The brake discs of a CNC rotary table's clamp form a pack with their spacers, 4.6 mm thick at the centre, which lies against a shoulder on the spindle and passes up to 230 N m to it in either direction. This part presses the pack on that shoulder: there are eight M5 threads 11 mm deep and two opposite 5 mm holes for spring pins, midway between threads, all on a 46 mm circle round the spindle's 35 mm neck. Behind the pack it has a dry room 76 mm across and 26 mm deep, but the discs' spokes start at 56 mm diameter and must flex freely beyond it; the pack has to come apart for service, and 1,200 tables a year need one each.

Screw heads set directly on discs 0.4 mm thick would press them only in spots. A ring 6 mm thick spreads the eight clamping forces over the whole centre of the pack. It ends at 56 mm diameter, where the spokes begin, so it doesn't stiffen them.

At 23 mm radius, 230 N m is 10 kN. Friction in the clamped pack shares that with the two spring pins, which run through the hub too. Its 5 mm pin holes match the spindle's and grip the pins. For that reason two M5 jacking threads lie between the screws: screws in them push on the pack and lift the hub off.

M5 × 20 screws pass 6 mm of hub and 4.6 mm of pack and get 9.4 mm into the spindle. The bore is 35.3 mm, an easy slip over the neck.

Plain C45 is strong enough. The ring is turned from tube, drilled, and blackened, which suffices in a dry clamp.

The part in CadQuery (millimetres):

```python
"""Disc hub.

z runs along the spindle's axis, back from the spindle's front face; the hub's side at HUB_Y, 126.5 mm, presses on the pack.
"""

import cadquery as cq

CLEAR = {3: 3.4, 4: 4.5, 5: 5.5, 6: 6.6}

TAIL_SEAL = (35, 52, 7)
NECK_D = TAIL_SEAL[0]
BRAKE_Y = 123
DISCS = 4
DISC_T = 0.4
SPACER_T = 0.6
HUB_CIRCLE = 46
SPOKES = 8
SPOKE_ROOT_D = 56
DISC_GAP, DISC_STEP = (SPACER_T - DISC_T) / 2, SPACER_T + DISC_T
PACK_END = BRAKE_Y + DISCS * DISC_STEP
HUB_Y = PACK_END - DISC_T - DISC_GAP
HUB_T = 6
TAIL_DOWEL_D = 5  # for spring pins
HUB_JACKING_D = 5

hub = (
    cq.Workplane("XY", origin=(0, 0, HUB_Y))
    .circle(SPOKE_ROOT_D / 2)
    .circle((NECK_D + 0.3) / 2)
    .extrude(HUB_T)
)
hub = hub.faces("<Z").edges().chamfer(0.3)
hub = hub.faces(">Z").edges(cq.selectors.RadiusNthSelector(0)).chamfer(0.3)
hub = hub.faces(">Z").edges(cq.selectors.RadiusNthSelector(-1)).chamfer(0.5)

hub = (
    hub.faces(">Z").workplane(origin=(0, 0, 0))
    .polarArray(HUB_CIRCLE / 2, 0, 360, SPOKES)
    .hole(CLEAR[5])
)
hub = (
    hub.faces(">Z").workplane(origin=(0, 0, 0))
    .polarArray(HUB_CIRCLE / 2, 180 / SPOKES, 360, 2)
    .hole(TAIL_DOWEL_D)
)
hub = (
    hub.faces(">Z").workplane(origin=(0, 0, 0))
    .polarArray(HUB_CIRCLE / 2, 90 + 180 / SPOKES, 360, 2)
    .hole(HUB_JACKING_D)
)

result = hub
```
